A quarter-turn air actuator needs exact, adjustable ends of travel. This part turns with the pinion and meets one fixed screw at each end.
- Pinion: 18 teeth of module 1.5, turned down to 26.5 mm outside, with a root of 23.25 mm. This toothed length is 12 mm, above a shoulder. When shut, one tooth points at right angles to the screws.
- Screws: two M6, parallel, 10.5 mm either side of the pinion's axis and both on the same side of the housing. Their tips stand 16.5 mm from a plane through that axis. They lie 3.5 mm below the top of the toothed length.
- Travel: 90 degrees, anticlockwise from above to open. Between its ends nothing may touch the screws. Each screw trims its end by 5 degrees either way.
- Room: a round pocket of 44 mm.
- Load: 67.3 Nm / 10.5 mm = 6.4 kN on one screw at 8 bar, at each end of 180,000 cycles.
- Number: 6,000 a year.

The whole job can be done by one outline through the thickness, which suits pressing and sintering in steel. The spline then comes out of the press finished. Hardening is needed: 6.4 kN on the tip of an M6 screw is 6,400 / 28 = 230 MPa or more.

The cam is a disc of 16.5 mm radius with two opposite square corners. One corner's flat meets the first screw when shut. After 90 degrees the other corner's flat meets the second screw. In between, only the round part passes the tips.

The corners are cut off at a radius of 21.5 mm, which clears the pocket by 0.5 mm. The flats still reach 13.8 mm out, past the screw's outer edge at 13.5 mm, so the full tip bears at the untrimmed ends. Once a screw is trimmed, the flat meets it at a tilt and only an edge bears. With the screw 5 degrees in, that is the tip's inner edge, 7.5 mm out. The force acts square to the tilted flat, so its line passes the axis at only (7.5 - 16.5 sin 5°) / cos 5° = 6.1 mm, and it rises to about 67.3 / 6.1 = 11 kN.

All 18 pinion teeth drive it, over the full 12 mm of thickness. About 3 mm of metal remains outside the spline at the round part. The stress is an estimated 300 MPa at 6.4 kN, and so about 520 MPa at 11 kN, still to be tested.

Turned over, a plain cam would look the same, but its corners would then stand half a tooth, 10 degrees, off, which the screws cannot trim. So a rounded pip on the upper punch presses a dimple 2 mm wide and 0.5 mm deep into the top of one corner, and the cam goes in with the dimple up.

CAD program (build123d, mm):

```python
"""Stop cam, drawn shut, with +Z up and the screws on the -Y side. Its origin is on the pinion's axis, at the shoulder."""

from math import acos, cos, degrees, hypot, pi, radians, sin, tan
from build123d import *

CUT = Mode.SUBTRACT
SIDES = (1, -1)


class Gear:
    def __init__(self, module, teeth, backlash):
        self.module, self.teeth, self.backlash = module, teeth, backlash


def polar(r, angle):
    return r * cos(radians(angle)), r * sin(radians(angle))


PRESSURE_ANGLE = 20
DRIVE_PLAY = 0.06
GEAR = Gear(1.5, 18, 0.1)
CAM_FLAT = 16.5
CAM_R = 21.5
CAM_T = 12
CAM_SEAT_D = 26.5
CAM_BORE = 24.2
DIMPLE_AT = 18  # from the axis
DIMPLE_BALL_R = 1.25  # makes the dimple 2 mm wide
DIMPLE_DEPTH = 0.5


def involute(gear, clearance=0, addendum=1):
    """The outline of a gear or spline, with a tooth on +X."""
    pitch_r, alpha = gear.module * gear.teeth / 2, radians(PRESSURE_ANGLE)
    base, root, tip = pitch_r * cos(alpha), pitch_r - 1.25 * gear.module + clearance, pitch_r + addendum * gear.module + clearance
    half = (gear.module * pi / 2 - gear.backlash + 2 * clearance) / (2 * pitch_r) + tan(alpha) - alpha
    radii = [max(base, root) + (tip - max(base, root)) * k / 4 for k in range(5)]
    flank = [(r, degrees(half - tan(acos(base / r)) + acos(base / r))) for r in radii]
    foot, crest, step = flank[0][1], flank[-1][1], 360 / gear.teeth
    with BuildSketch() as shape:
        with BuildLine():
            for at in (k * step for k in range(gear.teeth)):
                for s in SIDES:
                    Spline(*[polar(r, at + s * a) for r, a in flank])
                    if root < base:
                        Line(polar(root, at + s * foot), polar(base, at + s * foot))
                CenterArc((0, 0), tip, at - crest, 2 * crest)
                CenterArc((0, 0), root, at + foot, step - 2 * foot)
        make_face()
    return shape.face()


with BuildPart() as part:
    with BuildSketch():
        Circle(CAM_FLAT)
        with Locations(*[(s * CAM_FLAT / 2, -s * CAM_FLAT / 2) for s in SIDES]):  # one corner for each stop screw
            Rectangle(CAM_FLAT, CAM_FLAT)
        Circle(CAM_R, mode=Mode.INTERSECT)
        with BuildSketch(mode=CUT) as spline:
            add(involute(GEAR, DRIVE_PLAY / 2))
            Circle(CAM_SEAT_D / 2 + 0.25, mode=Mode.INTERSECT)
            fillet(spline.vertices().filter_by(lambda v: hypot(v.X, v.Y) > CAM_SEAT_D / 2 and abs(v.Y) > 0.1), 0.4)
            Circle(CAM_BORE / 2)
    extrude(amount=CAM_T)
    with Locations((*polar(DIMPLE_AT, -45), CAM_T + DIMPLE_BALL_R - DIMPLE_DEPTH)):  # a dimple in one corner marks the top
        Sphere(DIMPLE_BALL_R, mode=CUT)

result = part.part
```
